Design the push rod between a spray gun's trigger and its air valve's poppet.

On the rod's axis, rearward positive, in mm: the trigger's powder-coated sheet-metal web touches the rod at -23.3 at rest. It swings about a pivot 50 mm above, through 15 degrees, from 4 short of square to the rod to 11 past it, and drives the rod 13 mm back, sliding a little across its end. The rod runs through 2.6 mm guide bores between -4.5 and 9.3 and through a lip seal bored 2.46 mm. The poppet is pushed on from behind; its blind bore is 2.42 mm, from 15.8 to 21.5. Spring and air at 7 bar press back with up to 33 N. Moist air and thinner get at the rod. Order quantity is 8,000 a year.

Moisture, a lip seal and a sliding contact call for a smooth rod that doesn't rust: stainless 303, cut from drawn 2.5 mm bar. The bar's own surface serves as the sealing face, so only the ends are worked and the rod is tumbled.

It is 44.8 mm long, from -23.3 to 21.5, the bottom of the poppet's bore. One diameter throughout lets it pass seal and guides from behind with the poppet already on. It presses into the poppet with 0.08 mm of interference over 5.7 mm, where a knurl (drawn smooth) gives it grip, and a small chamfer at the rear starts it.

The front is rounded with a 1.2 mm radius. The web tilts by 15 degrees as it pushes, and a square end would ride on its edge and scrape the coating.

Along the rod the load is small: 33 N on 4.9 mm² is 7 MPa. Bending counts for more. As the valve opens, the web's slant (0.07) and friction (about 0.2) push the tip sideways with 0.27 × 33 = 9 N, 18.8 mm ahead of the guide. That is 169 N·mm on a section modulus of 1.53 mm³, or 110 MPa, under half of the 240 MPa or so at which even annealed 303 yields.

The part in CadQuery (millimetres):

```python
"""Valve stem."""

from math import cos, radians
import cadquery as cq

VALVE_TILT = 4
VALVE_X = 61.5
HOUSING_FLOOR = 16
SHEET = 1.5
WEB = 36.8
HOUSING_END = HOUSING_FLOOR + 1
STEM_D = 2.5
STEM_END = HOUSING_END + 4.5
STEM_TIP = (WEB + SHEET + STEM_D / 2 - VALVE_X) / cos(radians(VALVE_TILT)) - STEM_D / 2
TIP_RADIUS = 1.2

stem = (
    cq.Workplane("XZ")
    .moveTo(0, STEM_TIP)
    .lineTo(STEM_D / 2 - TIP_RADIUS, STEM_TIP)
    .tangentArcPoint((STEM_D / 2, STEM_TIP + TIP_RADIUS), relative=False)
    .lineTo(STEM_D / 2, STEM_END - 0.3)
    .lineTo(1, STEM_END)
    .lineTo(0, STEM_END)
    .close()
    .revolve(360, (0, 0, 0), (0, 1, 0))
)

result = stem
```
